The outer shell of a 9.4 kg robotic mower is also its bumper. Datum: ground under the rear axle; x right, y forward, z up, in mm.

- Mounts: four at (±126, -76) and (±138, 215), with hexagonal plates 15 across flats, tops at z 175, M4 screws from above. The shell floats 5 each way and lifts 6.
- A fixed 12 mm pin at (0, 258) must limit the float.
- A fixed console, 160 wide, rises through it from y -102 to 188.
- Drive wheels: radius 105 about z 105, x ±162 to ±194.
- Blades: radius 110 about (0, 155), z 20 to 50. Keep feet away.
- Magnet 15 x 5 at (0, 320), underside z 177.
- Charging contacts lie on a flat nose top at z 181, centred on y 387, faces at x ±48. Their 2.9 mm screws come from below at (±26, 372) and (±26, 402); M3 screw heads, 5.6 mm wide, hang under them at (±26, 387). The charging lead's snap-in bush, at (0, 387), seats at z 171 on a 2 mm floor, in a 10 mm hole with flats 9 apart.
- Clip-on top: six hooks catch at (±120, 356, 146), (±146, 24, 205) and (±124, -48, 205).
- Rear panel screws: (±34, -113, 168), (±104, -106, 150).
- Within 480 wide, 280 high.
- Sun and rain; 100,000 a year.

The shell lives in the sun, so I mould it in ASA, with walls 3.2 mm thick.

Its sides flare to 215 mm from the middle ahead of the wheels and come down to about 38 mm above the ground. The blade tips stay roughly 75 mm inside its outer face at the nearest point. The front edge of the wheel arch stands about 12 mm from the tread, more than the 5 mm of float.

A ring with a 22 mm bore hangs round the 12 mm pin, so a hard bump from ahead or squarely from the side ends there and not in the mounts. The bump from the side sets the half width of the deck's opening at the rear, 65 mm, which leaves about 5.6 mm to the console near y -94. At 63.5 mm the opening would stand only about 4.1 mm from the console, and strike it before the 5 mm of float is used up. Each mount's hexagon enters a 15.3 mm socket, which holds it while its screw is turned.

Sockets, hook slots, magnet pocket and nose all open up or down, so the mould needs no slides. The rear panel's screw holes lie across the draw and are drilled afterwards. The same jig drills out the sprue and leaves a 7 mm drain hole in the deck.

Some shut-off faces are nearly upright and need the toolmaker's care.

The model, in build123d:

```python
"""Body."""

import math
from functools import cache
from build123d import *

WALL = 3.2
CLEAR = 4.4
SMALL_CLEAR = 3.3
PLAY = 0.3  # how far each mount's plate stands out below its post
POSTS = [(126, -76), (138, 215)]
FLOAT = 5
BUFFER_Z = 145
BUFFER = (15, 30)
BUFFER_HEAD = 3
POST_SEAT_Z = BUFFER_Z + BUFFER[1]
FLOAT_STOP_Y, FLOAT_STOP_D, FLOAT_STOP_Z = 258, 12, 198
MAGNET = (15, 5)
FRONT_MAGNET = (0, 320, 177)
SEAM, REBATE = 1, 4
ARCH = [(120, 0), (118, 112, 100), (108, 158, 100), (85, 205, 6), (-25, 214, 80), (-72, 203, 60), (-119, 161, 20), (-170, 161), (-170, 0)]
BROW, BROW_HEIGHT = [(90, 190), (88, 211, 5), (40, 213), (5, 209), (5, 190)], 0.7  # the hem along the top of each arch
NOTCH = [(111, 135), (57, 184, 6)]
PRY_SLOT = [(82, -116), (124, -109), (122, -97), (81, -104)]
PRY_SLOT_Z = 207
BODY_OPENING = [(65, -108.5, 3), (65, -92, 10), (100, -42, 20), (126, 10, 40), (128, 150, 40), (95, 206, 30)]  # clears the console by more than the body floats
HOOKS = [(120, 356, 146, -90), (146, 24, 205, 0), (124, -48, 205, 0)]  # x, y, height of the catch, heading of the barb
HOOK_WIDTH = 10
HOOK_T = 2.2
PANEL_SCREWS = [(34, -113, 168), (104, -106, 150)]
PANEL_LUG = (14, 6, 2.3)  # a channel: width, flanges and thickness at its foot
SPRUE_Y, DRAIN_D = 218, 7
NOSE = [(45, 356, 5), (45, 415, 5)]
NOSE_TOP_Z, NOSE_T, NOSE_SCREWS = 181, 2.2, [(26, 372), (26, 402)]
BUSH_AT = (0, 387, 171)
BUSH_HOLE = (10, 9, 2)
CUT = Mode.SUBTRACT
SIDES = (-1, 1)


def slope(degrees):
    return math.tan(math.radians(degrees))


def polar(r, degrees):
    return r * math.cos(math.radians(degrees)), r * math.sin(math.radians(degrees))


def ring(r, count, start=0):
    return [polar(r, start + 360 * k / count) for k in range(count)]


def both(*spots):
    """Each spot on the left and on the right."""
    return [(side * s[0], *s[1:]) for s in spots for side in SIDES]


def whole(half):
    """A symmetric outline from its right half."""
    return [*half, *((-c[0], *c[1:]) for c in reversed(half))]


def rect(width, length, r=0, at=(0, 0)):
    return [(at[0] + u * width / 2, at[1] + v * length / 2, r) for u, v in ((1, -1), (1, 1), (-1, 1), (-1, -1))]


def contour(corners, grow=0.0):
    """A closed outline through corners (x, y, and a radius if it is round), moved outward by grow."""
    if sum(a[0] * b[1] - a[1] * b[0] for a, b in zip(corners, [*corners[1:], corners[0]])) < 0:
        corners = corners[::-1]
    points, turns = [Vector(c[:2]) for c in corners], []
    for k, corner in enumerate(corners):
        u, v = (points[k] - points[k - 1]).normalized(), (points[(k + 1) % len(points)] - points[k]).normalized()
        tip = points[k] + (u + v).cross(Vector(0, 0, grow)) / (1 + u.dot(v))
        turn = math.atan2(u.cross(v).Z, u.dot(v))
        r = max(corner[2] + grow * math.copysign(1, turn), 0.3) if any(corner[2:]) else 0
        run = r * math.tan(abs(turn) / 2)
        turns.append((tip - u * run, tip + (v - u).normalized() * r * (1 / math.cos(turn / 2) - 1), tip + v * run) if r else (tip,))
    edges = []
    for turn, after in zip(turns, [*turns[1:], turns[0]]):
        if len(turn) > 1:
            edges.append(Edge.make_three_point_arc(*turn))
        edges.append(Edge.make_line(turn[-1], after[0]))
    return Wire(edges)


def prism(corners, z0, z1, draft=1.0, grow=0.0, on=Plane.XY):
    """An outline drawn from its root at z0 to z1, narrowing by the draft."""
    if not draft:
        return Solid.extrude(on.offset(z0) * Face(contour(corners, grow)), on.z_dir * (z1 - z0))
    return Solid.make_loft([on.offset(z0) * contour(corners, grow), on.offset(z1) * contour(corners, grow - abs(z1 - z0) * slope(draft))], ruled=True)


def post(d, z0, z1, draft=1.0, at=(0, 0), on=Plane.XY):
    """A round boss or pin of diameter d at its root z0, narrowing to z1 by the draft."""
    base, length = Plane(on.from_local_coords((*at[:2], z0)), x_dir=on.x_dir, z_dir=on.z_dir * math.copysign(1, z1 - z0)), abs(z1 - z0)
    return Solid.make_cone(d / 2, d / 2 - length * slope(draft), length, base) if draft else Solid.make_cylinder(d / 2, length, base)


def keyed(d, across, z0, z1, draft=0.0):
    """A shaft or socket with two flats, narrowing from z0 to z1."""
    return post(d, z0, z1, draft) & prism(rect(across, 2 * d), z0, z1, draft)


def hexagon(across, at=(0, 0)):
    return [(at[0] + x, at[1] + y) for x, y in ring(across / math.sqrt(3), 6)]


UP = (0, 0, 1)
ALONG_Y = Plane((0, 0, 0), x_dir=(-1, 0, 0), z_dir=(0, 1, 0))  # sketch -x and z, draw along y
FLOW = None


def eased(line, blends):
    """The straight and curved spans of a polyline with blended corners, as control points."""
    spans, last = [], None
    for a, b, ra, rb in zip(line, line[1:], blends, blends[1:]):
        p, q = (a + (b - a) * min((ra or 0) / (b - a).length, 0.45), b + (a - b) * min((rb or 0) / (b - a).length, 0.45))
        if ra is FLOW or rb is FLOW:
            p = q = (a + b) / 2 if ra is rb else q if ra is FLOW else p
        if ra != 0:
            spans.append([last, a, p])
        if ra is not FLOW and rb is not FLOW:
            spans.append([p, q])
        last = q
    return spans


def patches(net, along, across):
    """The net as rows of tangent Bezier patches."""
    ribs = [eased(rib, across) for rib in net]
    strips = [[eased([rib[k][m] for rib in ribs], along) for m in range(len(span))] for k, span in enumerate(ribs[0])]
    return [[[line[j] for line in strip] for j in range(len(strip[0]))] for strip in strips]


def sunk(net, depth):
    """The net moved inward by depth, mitred at its creases."""
    def point(j, i):
        normals, shift, here = [], Vector(), net[j][i]
        for a, b in ((-1, -1), (-1, 1), (1, -1), (1, 1)):
            if 0 <= j + a < len(net) and 0 <= i + b < len(net[0]):
                corner = (net[j + a][i] - here).cross(net[j][i + b] - here)
                cell = (net[j + a][i] - net[j][i + b]).cross(net[j + a][i + b] - here)
                normals.append(((corner.normalized() + cell.normalized() * 0.3) * a * b).normalized())
        for _ in range(12):
            shift += sum((n * (depth - n.dot(shift)) for n in normals), Vector()) / len(normals)
        return here + Vector(shift.X if here.X else 0, shift.Y, shift.Z)
    return [[point(j, i) for i in range(len(net[0]))] for j in range(len(net))]


def shifted(net, *way):
    return [[p + Vector(way) for p in rib] for rib in net]


def netted(ribs):
    return [[Vector(p) for p in rib] for rib in ribs]


def skin(outer, inner, along, across):
    """The solid between two nets, right half and left half."""
    a, b = patches(outer, along, across), patches(inner, along, across)
    grids = [p for side in (a, b) for strip in side for p in strip]
    for end in (0, -1):
        grids += [[p[end], q[end]] for p, q in zip(a[end], b[end])]
        grids += [[[line[end] for line in p[end]], [line[end] for line in q[end]]] for p, q in zip(a, b)]
    grids = [g for g in grids if any(abs(p.X) > 1e-6 for line in g for p in line)]
    return Solid(Shell([Face.make_bezier_surface([[(side * p.X, p.Y, p.Z) for p in line] for line in g]) for g in grids for side in (1, -1)]))


def under(net, depth, along, across):
    """What lies within depth under a skin, from the middle of its wall; a negative depth gives what lies over it."""
    middle = sunk(net, WALL / 2)
    return skin(middle, shifted(middle, 0, 0, -depth), along, across)


COVER = [
    [(0, 419, 132), (0, 416, 138), (0, 413, 144), (0, 409, 152), (0, 310, 218), (0, 170, 245)],
    [(105, 419, 132), (104, 416, 138), (102, 413, 144), (100, 409, 152), (50, 310, 218), (20, 170, 245)],
    [(182, 404, 133), (180, 402, 139), (177, 399, 146), (174, 396, 153), (100, 295, 217), (40, 165, 244)],
    [(199, 335, 147), (196, 333, 154), (192, 330, 162), (188, 327, 171), (114, 262, 220), (50, 155, 244)],
    [(198, 268, 160), (194, 267, 168), (190, 265, 177), (185, 263, 185), (116, 225, 226), (55, 145, 244)],
    [(171, 165, 186), (165, 162, 199), (159, 159, 212), (153, 155, 224), (106, 150, 237), (58, 125, 244)],
    [(175, 108, 201), (165, 108, 211), (154, 110, 219), (145, 110, 229), (102, 112, 238), (60, 100, 244)],
    [(188, 54, 236), (172, 47, 242), (141, 56, 224), (132, 56, 232), (98, 56, 238), (60, 56, 243)],
    [(191, -44, 235), (171, -32, 245), (126, -12, 222), (118, -12, 230), (92, -10, 234), (58, 0, 237)],
    [(162, -81, 223), (147, -65, 237), (115, -54, 223), (108, -51, 227), (86, -42, 230), (56, -25, 233)],
    [(122, -103, 211), (116, -89, 225), (105, -80, 224), (100, -76, 225), (80, -62, 228), (54, -40, 231)],
    [(52, -110, 210), (52, -102, 223), (52, -93, 224), (52, -86, 225), (52, -72, 227), (52, -50, 230)]]
COVER_BLENDS = [0, FLOW, FLOW, FLOW, 25, 18, 5, 9, FLOW, FLOW, 14, 0], [0, 2.5, 3, 3, FLOW, 0]
BODY = [
    [(0, 430, 36), (0, 428, 90), (0, 425, 99), (0, 424, 122)],
    [(112, 430, 36), (111, 428, 90), (109, 425, 99), (108, 424, 122)],
    [(199, 411, 36), (197, 409, 90), (193, 408, 99), (192, 407, 122)],
    [(215, 335, 38), (212, 335, 88), (211, 335, 100), (208, 335, 138)],
    [(215, 262, 38), (212, 262, 88), (211, 262, 102), (207, 264, 150)],
    [(209, 172, 38), (207, 174, 81), (180, 168, 119), (177, 166, 171)],
    [(182, 117, 47), (180, 117, 119), (179, 117, 125), (178, 111, 186)],
    [(204, 60, 150), (203, 60, 160), (202, 60, 170), (196, 58, 230)],
    [(211, -57, 150), (210, -56, 160), (208, -55, 175), (201, -51, 231)],
    [(179, -102, 140), (178, -101, 150), (177, -99, 165), (170, -92, 214)],
    [(125, -125, 130), (125, -124, 140), (124, -123, 155), (122, -117, 194)],
    [(68, -136, 130), (68, -135, 140), (68, -134, 155), (68, -129, 191)],
    [(65, -136, 130), (65, -135, 140), (65, -134, 155), (65, -129, 191)],
    [(0, -139, 130), (0, -138, 140), (0, -137, 155), (0, -132, 190)]]
SCOOP = [[(68, -120, 201), (68, -109, 209), (68, -105, 206)], [(65, -122, 199), (65, -104, 206), (65, -100, 204)], [(0, -125, 198), (0, -104, 206), (0, -100, 204)]]
DECK = [  # the body's top, under the cover
    [(0, 404, 138), (0, 308, 205), (0, 170, 233)], [(97, 404, 138), (50, 308, 205), (20, 170, 233)], [(168, 391, 139), (99, 293, 204), (40, 165, 232)],
    [(182, 328, 155), (113, 260, 207), (50, 155, 232)], [(179, 266, 169), (115, 224, 213), (55, 145, 232)], [(153, 160, 198), (106, 150, 224), (58, 125, 232)],
    [(150, 108, 210), (102, 112, 226), (60, 100, 232)], [(140, 56, 215), (98, 56, 222), (60, 56, 230)], [(126, -12, 213), (92, -10, 215), (58, 0, 220)],
    [(115, -54, 211), (86, -42, 211), (56, -25, 212)], [(108, -84, 207), (80, -62, 208), (54, -40, 210)], [(68, -94, 206), (60, -72, 207), (45, -50, 208)],
    [(65, -92, 204), (55, -72, 206), (40, -50, 207)], [(0, -92, 204), (0, -72, 205), (0, -50, 206)]]
BODY_BLENDS = COVER_BLENDS[0][:-1] + [0, 0, 0], [0, 4, 4, 3, 0, 0, 0, 0, FLOW, 0]


@cache
def body_net():
    """The body's ribs, carried on over the seam into the rebate that takes the cover's edge, and across the deck."""
    cover, seams = netted(COVER), []
    for low, top, root in zip(netted(BODY), cover[:-1], sunk(cover, REBATE)):
        seam = top[0] - (top[1] - top[0]).normalized() * SEAM
        seams.append([(low[-1] + seam) / 2, seam, root[0]])
    return [low + seam + deck for low, seam, deck in zip(netted(BODY), seams + netted(SCOOP), netted(DECK))]


@cache
def side_wall(proud):
    """The body's wall below the seam, standing so far proud."""
    net = [rib[:6] for rib in body_net()]
    return skin(sunk(net, -proud), sunk(net, WALL / 2), BODY_BLENDS[0], BODY_BLENDS[1][:6])


def under_deck(depth):
    return under([rib[3:] for rib in body_net()], depth, BODY_BLENDS[0], [0, *BODY_BLENDS[1][4:]])


def hook_plane(x, y, z, heading):
    """At a cover hook's catch: x points the way of its barb."""
    return Plane((x, y, z), x_dir=(math.copysign(1, x) * polar(1, heading)[0], polar(1, heading)[1], 0), z_dir=UP)


def below_band(drop=0.0):
    """The room under the wheel arches and the rear band."""
    return [Pos(0, 0, -drop) * s for s in (prism(ARCH, -250, 250, 0, on=Plane.YZ), prism(whole(NOTCH), -170, -100, 0, on=ALONG_Y))]


def moulded_body():
    hooks = [hook_plane(*h) for h in both(*HOOKS)]
    nose_screws, seat_top, post_foot = both(*NOSE_SCREWS), POST_SEAT_Z + WALL, POST_SEAT_Z - BUFFER_HEAD + PLAY
    width, flange, t = PANEL_LUG
    channel = whole([(width / 2 - t, 0), (width / 2 - t, -flange), (width / 2, -flange), (width / 2, t)])
    with BuildPart() as hanging:
        add([post(23, post_foot, 225, -3, at) for at in both(*POSTS)])
        add([prism(rect(HOOK_T + 6, HOOK_WIDTH + 5.4, 2, (-HOOK_T / 2 - 0.3, 0)), 0, 30, -0.5, on=h) for h in hooks])
        add(post(FLOAT_STOP_D + 2 * FLOAT + 4.6, FLOAT_STOP_Z, 230, -1, (0, FLOAT_STOP_Y)))
        add(post(MAGNET[0] + 4.4, FRONT_MAGNET[2] - 2, 205, -1, FRONT_MAGNET))
        add([Pos(x, y + 0.05) * prism(channel, z - 7, 215, -0.5) for x, y, z in both(*PANEL_SCREWS)])  # lugs for the rear panel
    with BuildPart() as body:
        add(skin(body_net(), sunk(body_net(), WALL), *BODY_BLENDS))
        add([side_wall(BROW_HEIGHT) & prism(BROW, side * 165, side * 250, 0, on=Plane.YZ) for side in SIDES])
        add([s - prism(rect(270, 200, 0, (0, 10)), 195, 230, 0) for s in below_band()], mode=CUT)
        add(prism(whole(BODY_OPENING), 190, 245, 1.5), mode=CUT)
        add(hanging.part & under_deck(80))
        add(prism(whole(NOSE), 120, NOSE_TOP_Z, 1) & under_deck(-80))
        add(prism(whole(NOSE), 120, NOSE_TOP_Z - NOSE_T, 1, grow=-WALL), mode=CUT)
        add(post(21.4, NOSE_TOP_Z - 1, BUSH_AT[2] - BUSH_HOLE[2], 1, BUSH_AT))  # well for the charging lead's bush
        add([prism([(side * x, y) for x, y in PRY_SLOT], PRY_SLOT_Z, PRY_SLOT_Z + 8, -2) for side in SIDES], mode=CUT)
        add([s for at in both(*POSTS) for s in (post(17.6, seat_top, 230, -3, at), post(CLEAR, seat_top + 1, POST_SEAT_Z - 1, 0, at))], mode=CUT)
        for at in both(*POSTS):  # a socket with a lead-in finds each buffer's hexagon and holds it against the screw
            add([prism(hexagon(BUFFER[0] + 0.3, at), post_foot, POST_SEAT_Z, 1), prism(hexagon(BUFFER[0] + 1.9, at), post_foot, post_foot + 1, 45)], mode=CUT)
        add([prism(rect(HOOK_T + 1.6, HOOK_WIDTH + 0.6, 0, (-HOOK_T / 2 - 0.55, 0)), -1, 34, -0.6, on=h) for h in hooks], mode=CUT)
        add(post(FLOAT_STOP_D + 2 * FLOAT, FLOAT_STOP_Z, 235, -1, (0, FLOAT_STOP_Y)), mode=CUT)
        add(post(MAGNET[0] + 0.1, FRONT_MAGNET[2], 210, -1, FRONT_MAGNET), mode=CUT)
        add([post(d, NOSE_TOP_Z + 1, NOSE_TOP_Z - WALL - 1, 0, at) for d, spots in ((SMALL_CLEAR, nose_screws), (6.6, both(TERMINAL_AT))) for at in spots], mode=CUT)
        add([post(17, NOSE_TOP_Z + 1, BUSH_AT[2], 1, BUSH_AT), Pos(BUSH_AT) * keyed(*BUSH_HOLE[:2], 1, -BUSH_HOLE[2] - 1)], mode=CUT)
    return body.part


PLATE_Y = (NOSE_SCREWS[0][1] + NOSE_SCREWS[1][1]) / 2
TERMINAL_AT = (NOSE_SCREWS[0][0], PLATE_Y)

with BuildPart() as body:
    add(moulded_body())
    add(post(DRAIN_D, 240, 205, 0, (0, SPRUE_Y)), mode=CUT)
    add([post(CLEAR, y - 1, y + 4, 0, (-x, z), ALONG_Y) for x, y, z in both(*PANEL_SCREWS)], mode=CUT)

result = body.part
```
